The standing ring of an angular contact bearing in a gearbox. Axial positions run from its thrust face.

1. Housing: bore 72 H7, with a shoulder of 65 mm bore at the thrust face. Fillets 1 mm there, 0.6 mm at the far end. Ring outside 72 +0/-0.013, width 17 +0/-0.12.
2. Twelve 11.906 mm balls, centres on a 53.5 mm circle at 8.485 mm. They press outward and toward the thrust face, 40° from radial, with up to 9.1 kN each. The contact patch can climb to 64°.
3. A cage turns inside: 60 mm across from 16.5 to 13 mm, tapering to 54.6 mm at 3 mm and straight to 0.5 mm. It wanders 0.4 mm.
4. The ring goes on last, over a ball set 65.304 mm across, and must then hold it in handling. Heating to 120 °C is allowed.
5. Gear oil, -40 to +120 °C.
6. 20,000 a year.

Ball contact at 9.1 kN needs a fully hard raceway, so I use 100Cr6: forged, turned, hardened, then ground and superfinished.

The groove radius is 6.25 mm, 0.525 of the ball. Its centre lies on the 40° line, 0.3 mm from the ball's centre, which puts the groove bottom at 65.55 mm diameter. A 58 mm shoulder bore carries the raceway to 66.6°, past the patch, and still clears the cage by 1.6 mm, or 1.2 mm when the cage wanders.

The other side is open except for a lip of 65.26 mm, 0.04 mm under the ball set, with a 0.8 mm land. Heating by 100 K opens it 0.078 mm, so it passes warm and grips cold. A shallow cone from a 65.6 mm mouth guides it over the balls.

The corner is 1.2 mm with a 10° lead-in at the thrust face, and 0.7 mm at the other, so both clear the housing fillets.

The part in FreeCAD (millimetres):

```python
"""Outer ring, built about z, with z = 0 through the ball centres.

The thrust face is the rear one, at z = -8.485; the mouth is in front (+z).
"""

import math

import FreeCAD as App
import Part
from FreeCAD import Vector

OUTSIDE = 72
WIDTH, WIDTH_UNDER = 17, 0.06
BIG_CORNER, BIG_LEAD = 1.2, 2.6  # at the thrust face
SMALL_CORNER, SMALL_LEAD = 0.7, 1.4  # at the mouth's face
LEAD_ANGLE = 10
EDGE = 0.2  # break on the other edges
BALL = 11.906  # 15/32 inch, ISO 3290 grade G16, in gauges 0.002 apart from -0.01 to +0.01
PITCH = 53.5  # midway between the whole bearing's 35 mm bore and its outside
CONTACT = 40  # degrees from the radial plane; between 38 and 42 in a finished bearing
MOUTH = 65.6
OUTER_GROOVE = 6.25  # 0.525 of the ball
OUTER_SHOULDER = 58
LIP_GRIP = 0.04  # on the diameter of the seated balls, 0.026 to 0.054 with the lip within 0.005 and the ball set within 0.009; at 120 C the lip opens 0.078
LIP_LAND = 0.8
INNER_GROOVE = 6.17  # 0.518 of the ball
FACE = (WIDTH - WIDTH_UNDER / 2) / 2  # the middle of the width's band, held to 17 +0/-0.06, half of what the brief allows
BALL_CENTRE = Vector(PITCH / 2, 0, 0)
LOAD_LINE = Vector(math.cos(math.radians(CONTACT)), 0, -math.sin(math.radians(CONTACT)))
INNER_CENTRE = BALL_CENTRE + LOAD_LINE * (INNER_GROOVE - BALL / 2)
OUTER_CENTRE = BALL_CENTRE - LOAD_LINE * (OUTER_GROOVE - BALL / 2)
INNER_RACEWAY = 2 * (INNER_CENTRE.x - INNER_GROOVE)
LIP = INNER_RACEWAY + 2 * BALL - LIP_GRIP


def groove_end(centre, groove, diameter, side):
    """Where a raceway runs out at a diameter, toward the front (1) or the rear (-1)."""
    return Vector(diameter / 2, 0, centre.z + side * math.sqrt(groove**2 - (diameter / 2 - centre.x) ** 2))


def seat(diameter, way, front_lead, rear_lead):
    """An outside (way 1) or a bore (-1) from the front face to the rear one, with its two lead-ins."""
    radius, fall = diameter / 2, way * math.tan(math.radians(LEAD_ANGLE))
    return [Vector(radius - front_lead * fall, 0, FACE), Vector(radius, 0, FACE - front_lead),
            Vector(radius, 0, rear_lead - FACE), Vector(radius - rear_lead * fall, 0, -FACE)]


def chamfered(before, corner, after, length):
    """The two ends of a chamfer that takes this length off both sides of a corner."""
    return [corner + (before - corner).normalize() * length,
            corner + (after - corner).normalize() * length]


def rounded(before, corner, after, radius):
    """The start, middle and end of the arc that rounds a corner."""
    half_turn = (corner - before).getAngle(after - corner) / 2
    start, end = chamfered(before, corner, after, radius * math.tan(half_turn))
    inward = ((start + end) * 0.5 - corner).normalize()
    return [start, corner + inward * (radius / math.cos(half_turn) - radius), end]


shoulder = groove_end(OUTER_CENTRE, OUTER_GROOVE, OUTER_SHOULDER, -1)
lip = groove_end(OUTER_CENTRE, OUTER_GROOVE, LIP, 1)
land_end = lip + Vector(0, 0, LIP_LAND)
mouth, rear_bore = Vector(MOUTH / 2, 0, FACE), Vector(OUTER_SHOULDER / 2, 0, -FACE)
outside = seat(OUTSIDE, 1, SMALL_LEAD, BIG_LEAD)  # housing seat 7207

mouth_edge = chamfered(land_end, mouth, outside[0], EDGE)
front_corner = rounded(mouth, outside[0], outside[1], SMALL_CORNER)
rear_corner = rounded(outside[2], outside[3], rear_bore, BIG_CORNER)
bore_edge = chamfered(outside[3], rear_bore, shoulder, EDGE)

section = Part.Wire([
    Part.makePolygon([lip, land_end, *mouth_edge, front_corner[0]]),
    Part.Arc(*front_corner).toShape(),
    Part.makePolygon([front_corner[2], outside[1], outside[2], rear_corner[0]]),
    Part.Arc(*rear_corner).toShape(),
    Part.makePolygon([rear_corner[2], *bore_edge, shoulder]),
    Part.Arc(shoulder, OUTER_CENTRE + LOAD_LINE * OUTER_GROOVE, lip).toShape(),
])

result = Part.Face(section).revolve(Vector(0, 0, 0), Vector(0, 0, 1), 360)
Part.show(result)
```
